- Fixed fence on a roller conveyor. A pusher sets each carton against it before a robot picks it up.
- Datum: the line across the conveyor where cartons stop, its centre line and the rollers' top.
- The guiding face is 235 mm from the centre line. The first roller is 1248 mm upstream.
- Two posts outside the conveyor take M12 studs, 343 and 1008 mm upstream and 85 mm above the rollers. The studs are welded on its back.
- Cartons are 400 x 330 x 315 mm, up to 20 kg, at 0.3 m/s. They may arrive some 20 mm out of line.
- The pusher presses with 123 N.
- No finger may be drawn in between this and the rollers; 4 mm is the gap to keep.
- Rubbed by cardboard, touched by hands. The shop's tumbler takes nothing over 300 mm long.
- 150 a year.

Cardboard would wear a coating away, so this is bare 304 sheet, 3.04 mm thick, laser-cut and bent. It is 1180 mm long and can't be tumbled; it is brushed instead, edges included.

The face stands 4 mm above the rollers and is 118 mm high. A 25 mm lip along top and bottom turns away from the cartons. The two lips make a channel that stays straight between studs 665 mm apart, and give hands and cartons a rounded bend instead of a cut edge, except over the first 127 mm at the entry, which have no lips. Even at the face's lower edge, 81 mm below the studs, the pusher's 123 N puts only 10 N·m on them.

At the entry the last 105 mm turn outward by 22 mm and lead in a carton that is out of line. The lips can't follow that bend, so they begin 22 mm after it, behind a small relief notch at each edge. Left square, the two corners at the entry and the four at the lips' ends could cut a hand, even when brushed, so each has a radius of 10 mm in the blank. The other end stops 98 mm before the line where cartons stop, and most of the waiting carton's side still rests on it.

CAD program (FreeCAD, mm):

```python
"""Side guide, drawn where it stands in the cell: cartons run toward +x and stop at x = -832, y = 0 is the conveyor's centre line, and the rollers' top is at z = 677."""

import math
import FreeCAD as App
import Part
from FreeCAD import Vector

RAIL_R = 3.5
GUIDE_CORNER = 10   # radius of the free corners, which hands touch
GUIDE_T, GUIDE_LOW, GUIDE_H, GUIDE_Y, GUIDE_XS, FLARE, GUIDE_LIP = 3.04, 681, 118, -235, (-2110, -930), (105, 22), 25


def edges_at(shape, *centres):
    """The edges whose centres are at the given points."""
    return [e for e in shape.Edges if any(e.CenterOfMass.distanceToPoint(c) < 0.01 for c in centres)]


def flared_plate(xs, y):
    """An upright strip with a lip above and below, whose entry end turns away from the carton."""
    bend, top, lip = xs[0] + FLARE[0], GUIDE_LOW + GUIDE_H, y - GUIDE_LIP
    middle = GUIDE_LOW + GUIDE_H / 2

    angle = math.atan2(FLARE[1], FLARE[0])
    inner_bend = bend + GUIDE_T * math.tan(angle / 2)
    points = [
        Vector(bend + 18, y, GUIDE_LOW),
        Vector(bend, y, GUIDE_LOW),
        Vector(xs[0], y - FLARE[1], GUIDE_LOW),
        Vector(xs[0] + GUIDE_T * math.sin(angle), y - FLARE[1] - GUIDE_T * math.cos(angle), GUIDE_LOW),
        Vector(inner_bend, y - GUIDE_T, GUIDE_LOW),
        Vector(bend + 18, y - GUIDE_T, GUIDE_LOW),
    ]
    entry = Part.Face(Part.makePolygon(points + points[:1])).extrude(Vector(0, 0, GUIDE_H))
    entry = entry.makeFillet(RAIL_R + GUIDE_T, edges_at(entry, Vector(bend, y, middle)))
    entry = entry.makeFillet(RAIL_R, edges_at(entry, Vector(inner_bend, y - GUIDE_T, middle)))

    # between the two bend reliefs
    bridge = Part.makeBox(6, GUIDE_T, GUIDE_H - 20, Vector(bend + 17, y - GUIDE_T, GUIDE_LOW + 10))

    start = bend + 22
    length = xs[1] - start
    x = start + length / 2
    channel = Part.makeBox(length, GUIDE_LIP, GUIDE_H, Vector(start, lip, GUIDE_LOW))
    channel = channel.cut(Part.makeBox(length, GUIDE_LIP - GUIDE_T, GUIDE_H - 2 * GUIDE_T, Vector(start, lip, GUIDE_LOW + GUIDE_T)))
    channel = channel.makeFillet(RAIL_R + GUIDE_T, edges_at(channel, Vector(x, y, GUIDE_LOW), Vector(x, y, top)))
    channel = channel.makeFillet(RAIL_R, edges_at(
        channel, Vector(x, y - GUIDE_T, GUIDE_LOW + GUIDE_T), Vector(x, y - GUIDE_T, top - GUIDE_T)))

    return entry.multiFuse([bridge, channel]).removeSplitter()


def make_side_guide():
    guide = flared_plate(GUIDE_XS, GUIDE_Y)
    # the short edges through the sheet, away from the face: two at the entry and four at the lips' ends
    corners = [e for e in guide.Edges if e.Length < GUIDE_T + 0.1 and e.CenterOfMass.y < GUIDE_Y - GUIDE_LIP / 2]
    return guide.makeFillet(GUIDE_CORNER, corners)


result = make_side_guide()
Part.show(result)
```
